- One of a pair of links that stop a hinged lid at 110 degrees.
- Datum: hinge axis; x forward, z up, lid shut (mm).
- Pivot on the lid: x 100, z -25.5. Pin on the frame: x 150, z -25.5.
- Both are bushes of 6 diameter, with 1.8 between the faces that guide the link and an 11 flange outside.
- The link turns on the lid's pivot and must slide freely past the frame's pin, from shut to open.
- Load: 50 N on the open lid's edge, 353 from the hinge, shared by the pair.
- Opened by hand, outdoors, in rain.
- 200 a year.

A slotted link needs no spring or joint in its middle: the lid simply hangs on the slot's end. At 110 degrees the pivots are 205.2 mm apart, which places that end. Just after opening begins they come as close as 49 mm, so the slot starts at 47 and never jams.

With the lid open, the link's line passes 74 mm from the hinge. The pull is 50 x 353 / (2 x 74), about 120 N a link. The 12 mm strip with its 6.2 slot keeps two sides of 2.9 x 1.5 mm, which see 14 MPa. Both ends have 4.9 mm of metal beyond the hole or slot.

Sheet of 1.5 mm leaves 0.3 of side play on the bushes. 304 resists rain without a coating, which would wear off in the slot. The link is flat, so laser cutting finishes it.

The model, in CadQuery:

```python
"""Lid stay. Its eye is the origin, and its slot runs along x. It lies flat, so its own z runs along the hinge axis.

The places below have z up and count from another origin, from which the hinge axis lies at x -176, z 287.5.
"""

import cadquery as cq

TOP_Z = 282
HINGE_X = -176
HINGE_AXIS = 5.5
LID_OPENS = 110  # past centre, where it hangs on its two stays
STAY_T, STAY_W, STAY_SLOT = 1.5, 12, 6.2
STAY_PIVOT_X, STAY_PIN_X, STAY_Z = -76, -26, 262  # the eye on the lid, and the pin on the rail
STAY_BUSH_D = 6
HINGE_LINE = cq.Vector(HINGE_X, 0, TOP_Z + HINGE_AXIS), cq.Vector(HINGE_X, -1, TOP_Z + HINGE_AXIS)
STAY_NEAR = STAY_PIN_X - STAY_PIVOT_X - 3  # from the eye to each end of the slot
OPEN_EYE = cq.Vertex.makeVertex(STAY_PIVOT_X, 0, STAY_Z).rotate(*HINGE_LINE, LID_OPENS).Center()
STAY_FAR = (OPEN_EYE - cq.Vector(STAY_PIN_X, 0, STAY_Z)).Length - (STAY_SLOT - STAY_BUSH_D) / 2

result = (
    cq.Workplane("XY")
    .moveTo(STAY_FAR / 2, 0)
    .slot2D(STAY_FAR + 2 * 2 + STAY_W, STAY_W)
    .moveTo(0, 0)
    .circle(STAY_SLOT / 2)
    .moveTo((STAY_NEAR + STAY_FAR) / 2, 0)
    .slot2D(STAY_FAR - STAY_NEAR + STAY_SLOT, STAY_SLOT)
    .extrude(STAY_T)
)
```
